- Turns a hand knob's rotation into cable pull for an exercise cycle's brake.
- Runs in an 11.3 mm hole in a steel bracket 4 mm thick, on a thrust washer 11 x 17 x 1 mm laid on the bracket's top.
- Moves a steel M8 x 1.25 screw that cannot rotate. The screw rises 16 mm; at the lowest setting its tip is 3.7 mm above the bracket's top.
- Below its thread the screw has a plain neck, 7.2 mm across and 1.5 mm long, then a 14 mm square head. The head's top must stop against the nut 8.3 mm below the bracket's top.
- The moulded knob above needs a positive drive and has a hexagonal socket, 14 mm across flats.
- Pull is 124 N downward; forced torque at the stops is 2.5 N m.
- It must not lift out when the cable is slack, and must run smoothly with little grease.
- Yearly need: 20,000.

A steel screw turning under load with little grease calls for brass, so I turn the nut from 14 mm hexagon bar in C360. The bar's own flats, left standing for 12 mm, drive the knob.

Below them an 11 mm shank runs in the bracket. The step between hexagon and shank rests on the washer: 124 N on about 73 mm² is 1.7 MPa.

The shank reaches 8.3 mm below the bracket's top, where its end is the screw's upper stop. The neck is wider than the thread's core and would wedge before the head arrived. A counterbore 8.3 mm wide and 2 mm deep takes it in, so the head lands flat.

At the lowest setting about 10 mm of thread is engaged, eight turns.

A groove 10.5 mm across and 1.3 mm wide, just under the bracket, takes a snap ring that keeps the nut from lifting out.

The model, in OpenSCAD:

```openscad
// Knob nut.

$fn = 96;
eps = 0.01;

RUN_OUT = 1.5;
RUN_OUT_DEPTH = RUN_OUT + 0.5;  // the counterbore takes in the screw's plain neck
RUN_OUT_PLAY = 0.3;
BRACKET_T = 4;

// its hexagon keys the knob and bears on a washer on the bracket
NUT_D = 11;
NUT_AF = 14;
NUT_TOP = 13;
NUT_END = -8.3;
THRUST_T = 1;

// for a snap ring under the bracket
NUT_GROOVE = -BRACKET_T - 1.3;
NUT_GROOVE_D = 10.5;
NUT_GROOVE_W = 1.3;

DRAW_D = 8;

module ring(d, bore, start, end) {
    translate([0, 0, start])
        linear_extrude(end - start)
            difference() {
                circle(d = d);
                circle(d = bore);
            }
}

module hexagon(flats, start, end) {
    translate([0, 0, start])
        cylinder(d = flats / cos(30), h = end - start, $fn = 6);
}

module counterbore() {
    translate([0, 0, NUT_END - eps])
        cylinder(d = DRAW_D + RUN_OUT_PLAY, h = RUN_OUT_DEPTH + eps);
}

difference() {
    union() {
        hexagon(NUT_AF, THRUST_T, NUT_TOP);
        translate([0, 0, NUT_END])
            cylinder(d = NUT_D, h = THRUST_T - NUT_END + eps);
    }
    translate([0, 0, NUT_END - eps])
        cylinder(d = DRAW_D, h = NUT_TOP - NUT_END + 2 * eps);
    ring(NUT_AF, NUT_GROOVE_D, NUT_GROOVE, NUT_GROOVE + NUT_GROOVE_W);
    counterbore();
}
```
